This crosshead pulls a tensile tester's lower grip down. Rated pull is 4.9 kN; a stalled drive reaches 9.6 kN. Positions are from the ball screw's axis.

- Ball nut: body 40 mm, flange 62 on top with flats 48 apart at its left and right, six M6 on a 51 circle, three in front and three behind.
- Grip holder: M12 from above, 150 in front.
- Four steel guide horns, two above and two below: 35 wide, centred 47 to each side, from 12.5 in front to 18 behind. Their rear faces are machined in place.
- Bellows bars, above and below: two M4 each, 48 in front, 15 to each side.
- Limit striker: two M5 in the right side, 45 from the middle, 82 and 102 in front, 22 below the top.
- End switch: 6 mm plunger above, 41 behind.

It enters the column through a 131 mm slot. Cover lips 60 in front stand 104 apart. Rails start 31 behind and 39.5 from the middle; the rear wall is at 55. Quantity: 200 yearly.

One flat plate can link screw, grip and guides. It is milled from 40 mm S235, which welds well to the horns. Nut seat and grip thread are cut after welding, in one set-up with the horns' seats, so that they agree.

The load stands 150 mm from the screw: 9,600 x 0.15 = 1,440 N m at a stall. Even if all of it crossed the nut's bore, where 129 - 40 = 89 mm of width remains, the stress is 1,440,000/(89 x 40²/6) = 61 N/mm².

Inside the column the plate is 129 mm wide, to pass the 131 mm slot. The neck is 90 mm, 7 mm clear of each lip. Behind the nut a tapered tail runs between the rails. It holds the rear nut screws and presses the end switch, and stops 9 mm before the wall.

The plate's rear edge beside the tail lies 2 mm short of the horns' seats, so the cutter can face them freely. The nut's flange rests on top, where a pull presses it home.

The part in CadQuery (millimetres):

```python
"""Crosshead. The origin lies 60 in front of the ball screw's axis, level with the cover lips; y runs to the rear, and z = 0 is the plate's underside."""

import math
import cadquery as cq

UP = (0, 0, 1)
DOWN = (0, 0, -1)
LEFT = (-1, 0, 0)
SIDES = (-1, 1)
PITCH = {3: 0.5, 4: 0.7, 5: 0.8, 6: 1, 8: 1.25, 10: 1.5, 12: 1.75}
EDGE = 0.5
DRILL_POINT = 140
INSIDE_FRONT = 6
LOAD_Y = -90
SCREW_Y = 60
SPINE_D = 100
SPINE_WALL = 6
SPINE_Y = 21
WAY_X = 47
PAD_BAR = 15
PAD_STOCK = 3
PAD_SHOULDER_H = 3
PAD_T = PAD_BAR - PAD_STOCK - PAD_SHOULDER_H
SPINE_BACK = SPINE_Y + SPINE_D - SPINE_WALL
WAY_Y = SPINE_BACK - PAD_T
CROSS_Z, CROSS_T, NOSE_W, NOSE_REACH, NOSE_CLIP = 1288, 40, 90, 120, 15
BLOCK_H = 28
BLOCK_Y = WAY_Y - BLOCK_H
HORN_W = 35
YOKE_X, YOKE_NECK, YOKE_FRONT, YOKE_REAR = WAY_X + HORN_W / 2, 22, 38, BLOCK_Y - 2  # inside the column
TAIL_ROOT, TAIL_TIP, YOKE_TAIL = 28, 13, SCREW_Y + 46  # the tail carries the ball nut's rear screws and meets the final switch
NUT_THREAD, SOCKET_THREAD, BAR_THREAD, STRIKER_THREAD = 17, 22, 10, 10  # depths
BALL_NUT_D = 40
BALL_NUT_CIRCLE = 51
BALL_NUT_ANGLES = (45, 90, 135, 225, 270, 315)
BAR_D = 12
BAR_SCREW_X = 15
BAR_SCREWS = [(s * BAR_SCREW_X, INSIDE_FRONT + BAR_D / 2) for s in SIDES]
STRIKER_SCREWS = [(-42, CROSS_Z + 18), (-22, CROSS_Z + 18)]


def on_circle(d, angles, x=0, y=0):
    return [(x + d / 2 * math.cos(math.radians(a)), y + d / 2 * math.sin(math.radians(a))) for a in angles]


def at_height(places, z):
    return [(x, y, z) for x, y in places]


def both_sides(corners):
    """A half outline and its mirror image about u = 0."""
    return corners + [(-c[0], *c[1:]) for c in reversed(corners)]


def tapped(body, places, way, d, depth):
    """Blind threads; the core hole runs on three pitches and ends in the drill's point."""
    core, drilled = d - PITCH[d], depth + 3 * PITCH[d]
    point = core / 2 / math.tan(math.radians(DRILL_POINT / 2))
    tool = (
        cq.Workplane("XZ")
        .polyline([
            (0, 0),
            (d / 2, 0),
            (d / 2, depth),
            (core / 2, depth),
            (core / 2, drilled),
            (0, drilled + point),
        ])
        .close()
        .revolve(360, (0, 0), (0, 1))
        .val()
    )
    for place in places:
        body = body.cut(cq.Workplane(obj=tool.moved(cq.Plane(origin=place, normal=way).location)))
    return body


nose = [(NOSE_W / 2 - NOSE_CLIP, -NOSE_REACH), (NOSE_W / 2, NOSE_CLIP - NOSE_REACH)]
yoke = [(NOSE_W / 2, YOKE_NECK, 12), (YOKE_X, YOKE_FRONT, 8), (YOKE_X, YOKE_REAR), (TAIL_ROOT, YOKE_REAR, 12), (TAIL_TIP, YOKE_TAIL, 8)]
corners = both_sides(nose + yoke)

part = cq.Workplane("XY").polyline([c[:2] for c in corners]).close().extrude(CROSS_T)
for x, y, radius in (c for c in corners if len(c) == 3):
    part = part.edges(cq.selectors.NearestToPointSelector((x, y, CROSS_T / 2))).fillet(radius)
part = part.faces("<Z or >Z").edges().chamfer(EDGE)

part = part.cut(cq.Workplane("XY", origin=(0, SCREW_Y, 0)).circle(BALL_NUT_D / 2).extrude(CROSS_T))  # H7
part = part.faces(">Z").edges(cq.selectors.NearestToPointSelector((0, SCREW_Y, CROSS_T))).chamfer(EDGE)

part = tapped(part, at_height(on_circle(BALL_NUT_CIRCLE, BALL_NUT_ANGLES, 0, SCREW_Y), CROSS_T), DOWN, 6, NUT_THREAD)
part = tapped(part, [(0, LOAD_Y, CROSS_T)], DOWN, 12, SOCKET_THREAD)
for z, way in ((0, UP), (CROSS_T, DOWN)):
    part = tapped(part, at_height(BAR_SCREWS, z), way, 4, BAR_THREAD)
part = tapped(part, [(NOSE_W / 2, y, z - CROSS_Z) for y, z in STRIKER_SCREWS], LEFT, 5, STRIKER_THREAD)

result = part
```
